Signal wires of an energy meter are clamped by a nut-like cage that climbs a turning screw. Design that screw; 550,000 are needed a year.
- Its tip stands on a fixed brass contact, the datum.
- The cage has an M2 x 0.4 thread. Its threaded part lies between 0 and 2.8 mm above the datum when open, and rises by 2.8 mm.
- Above, a plastic bore 3.6 mm wide ends 13.8 mm from the datum at a lip with a 2.8 mm hole. The screwdriver comes through this hole; the screw must never leave through it.
- Tightening torque: 0.25 N·m.
- Indoors, -25 to +55 °C, in damp air at times.

The lip can keep the screw captive if the head is wider than its hole and lies close beneath it. So the head is 3.4 mm wide, for a 3.6 mm bore and a 2.8 mm hole, and the screw is 13.6 mm long: a 12 mm shank and a 1.6 mm head. That leaves 0.2 mm under the lip, and the head sits where a blade reaches it.

The cage climbs to 5.6 mm, so 11 mm of thread is ample. The head has a plain slot, 0.5 mm wide and 0.8 mm deep, with half its height left below.

Torque governs the steel. On the 1.51 mm thread core, 16 x 250 / (π x 1.51³) = 370 MPa in shear, equal to about 640 MPa in tension. 23MnB4, hardened and tempered, can be taken well above that. The screw is cold headed, thread rolled, hardened and zinc plated. The head is about twice the wire's diameter, which heading forms easily.

The part in build123d (millimetres):

```python
"""Aux screw."""

from types import SimpleNamespace
from build123d import *

ADD = Mode.ADD
CUT = Mode.SUBTRACT
DRAFT = 0.6
PLAY = 0.2
BAR_Z = 20.5
MAIN = SimpleNamespace(pitch=8.5, places=10, hole=5.4, mouth=(5.6, 6.5), thread=3, lead=0.5, shank=13, head=5, head_h=2, slot=0.8, slot_h=0.8, cross=3.2, throat=4.4,
                       sheet=1, width=6, length=5.2, opening=3.6, entry=2.7, bar_w=3.4, bar_t=1.5, pin_w=1.5, reach=5.2, drill=2.3)
AUX = SimpleNamespace(pitch=5.08, places=15, hole=4, mouth=(3.9, 5), thread=2, lead=0.4, shank=12, head=3.4, head_h=1.6, slot=0.5, slot_h=0.8, cross=0, throat=2.8,
                      sheet=0.6, width=3.9, length=5, opening=2.8, entry=1.8, bar_w=2.4, bar_t=1.2, pin_w=1.2, reach=4.7, drill=1.9)
for kind in (MAIN, AUX):
    kind.x = [(k - (kind.places - 1) / 2) * kind.pitch for k in range(kind.places)]
    kind.bar_top, kind.mouth_z = BAR_Z + kind.bar_t, BAR_Z - kind.opening / 2
    kind.cage_top = kind.bar_top + 4.6 * kind.sheet
    kind.lip = kind.bar_top + kind.shank + kind.head_h + PLAY  # keeps the screw captive
    kind.guard_w, kind.guard_end = kind.entry - 2 * PLAY, BAR_Z - 2 * kind.opening + PLAY  # the guard shuts the entry under a raised cage


def pad(z0, z1, size, *places, r=0, taper=DRAFT, on=Plane.XY, mode=ADD):
    """Extrudes a circle (diameter), rectangle (x, y) or polygon at each place from z0 to z1; its draft narrows it on the way."""
    with BuildPart(mode=Mode.PRIVATE) as block:
        with BuildSketch():
            if isinstance(size, list):
                Polygon(*size, align=None)
            elif not isinstance(size, tuple):
                Circle(size / 2)
            elif r:
                RectangleRounded(*size, r)
            else:
                Rectangle(*size)
        extrude(amount=abs(z1 - z0), taper=taper if abs(z1 - z0) > 2 else 0)
    add([on.location * Pos(x, y, z0) * Rot(Y=180 * (z1 < z0)) * block.part for x, y in places or [(0, 0)]], mode=mode)


def turned(*corners, mode=ADD):
    """Revolves a polygon of (radius, z) corners about Z."""
    with BuildSketch(Plane.XZ) as half:
        Polygon(*corners, align=None)
    revolve(half.sketch, Axis.Z, mode=mode)


kind = AUX

top = kind.shank + kind.head_h
with BuildPart() as screw:
    turned((0, 0), (kind.thread / 2, 0), (kind.thread / 2, kind.shank), (kind.head / 2, kind.shank), (kind.head / 2, top), (0, top))
    fillet(screw.edges().sort_by(Axis.Z)[-1], kind.head_h / 4)
    pad(top, top - kind.slot_h, (kind.head, kind.slot), mode=CUT)
    if kind.cross:
        for arms in ((kind.cross, kind.slot), (kind.slot, kind.cross)):
            pad(top, top - 0.7 * kind.head_h, arms, mode=CUT)

result = screw.part
```
